A lifter's boom is a steel tube 140 mm wide, and a pair of these, one on each side, joins it to its pivot and to its lift cylinder. With the pivot's axis as datum, the tube's underside is 85 mm up, its sides reach 245 mm and it ends 135 mm behind; the pivot pin is 40 mm, the cylinder's pin is 30 mm and lies 425 mm ahead at the same height, and from 210 mm ahead hose ducts cover the tube's sides upward of 134 mm. The cylinder pushes up with 75 kN, shared by the two, the machine works in the rain, and 120 pieces a year are required.

Each side takes 37.5 kN at the cylinder's pin, and the pivot pulls back nearly as hard. I cut one flat plate of 12 mm S355 that holds both bores, so their 425 mm spacing lies in a single piece.

At the cylinder's pin the plate is rounded to 48 mm, which leaves 33 mm of metal round the bore: 37.5 kN / (2 x 33 x 12) is 47 MPa beside the bore, even if the cylinder pulled as hard as it pushes. Bearing pressure on 30 x 10 mm, between the bore's lead-ins, is 125 MPa. Round the pivot the radius is 90 mm.

Above the pivot the plate laps the tube's side by 100 mm over a length of 250 mm, for a long weld. Further forward it drops to 110 mm and passes under the hose ducts, ending 510 mm ahead. The lower edge between the bores is cut back to 50 mm above the pivot's axis, with hollow corners of 40 and 30 mm radius and no sharp notches. The bores are reamed in line after welding, with both sides in place.

The part in build123d (millimetres):

```python
"""Boom cheek."""

import math
from build123d import *

LEAD_IN = 1  # chamfer at the mouths of a pin's bore
MID_PIN = 30
BIG_PIN = 40
LUG_U = 425
OUTER_TAIL = -135
CHEEK_T = 12


def polar(r, angle, about=(0, 0)):
    return about[0] + r * math.cos(math.radians(angle)), about[1] + r * math.sin(math.radians(angle))


def heading(a, b):
    return math.degrees(math.atan2(b[1] - a[1], b[0] - a[0]))


def contour(*corners):
    """An outline, anticlockwise. (x, y) is a corner; (x, y, r) an arc about that centre, hollow if r is negative."""
    rounds = [(*c, 0)[:3] for c in corners]
    ways = [heading(a, b) - math.degrees(math.asin((b[2] - a[2]) / math.dist(a[:2], b[:2]))) for a, b in zip(rounds, rounds[1:] + rounds[:1])]
    with BuildSketch() as sketch:
        with BuildLine():
            for k, (a, b) in enumerate(zip(rounds, rounds[1:] + rounds[:1])):
                if a[2]:
                    TangentArc(polar(a[2], ways[k - 1] - 90, a), polar(a[2], ways[k] - 90, a), tangent=polar(1, ways[k - 1]))
                Line(polar(a[2], ways[k] - 90, a), polar(b[2], ways[k] - 90, b))
        make_face()
    return sketch.sketch


def half_section(*points):
    """A profile of (radius, z), to revolve about z."""
    with BuildSketch(Plane.XZ) as sketch:
        Polygon(*points, align=None)
    return sketch.sketch


Z = Vector(0, 0, 1)
CUT = Mode.SUBTRACT


def pin_bores(d, points, t):
    r = d / 2
    with Locations(*points):
        add(Solid.revolve(half_section((0, 0), (r + LEAD_IN, 0), (r, LEAD_IN), (r, t - LEAD_IN), (r + LEAD_IN, t), (0, t)).face(), 360, Axis.Z), mode=CUT)


with BuildPart() as part:
    extrude(contour((OUTER_TAIL, 185), (OUTER_TAIL, 70), (0, 0, 90), (170, 10, -40), (335, 20, -30), (LUG_U, 0, 48), (510, 85), (510, 110), (115, 110), (115, 185)), CHEEK_T, Z)
    pin_bores(BIG_PIN, [(0, 0)], CHEEK_T)
    pin_bores(MID_PIN, [(LUG_U, 0)], CHEEK_T)

result = part.part
```
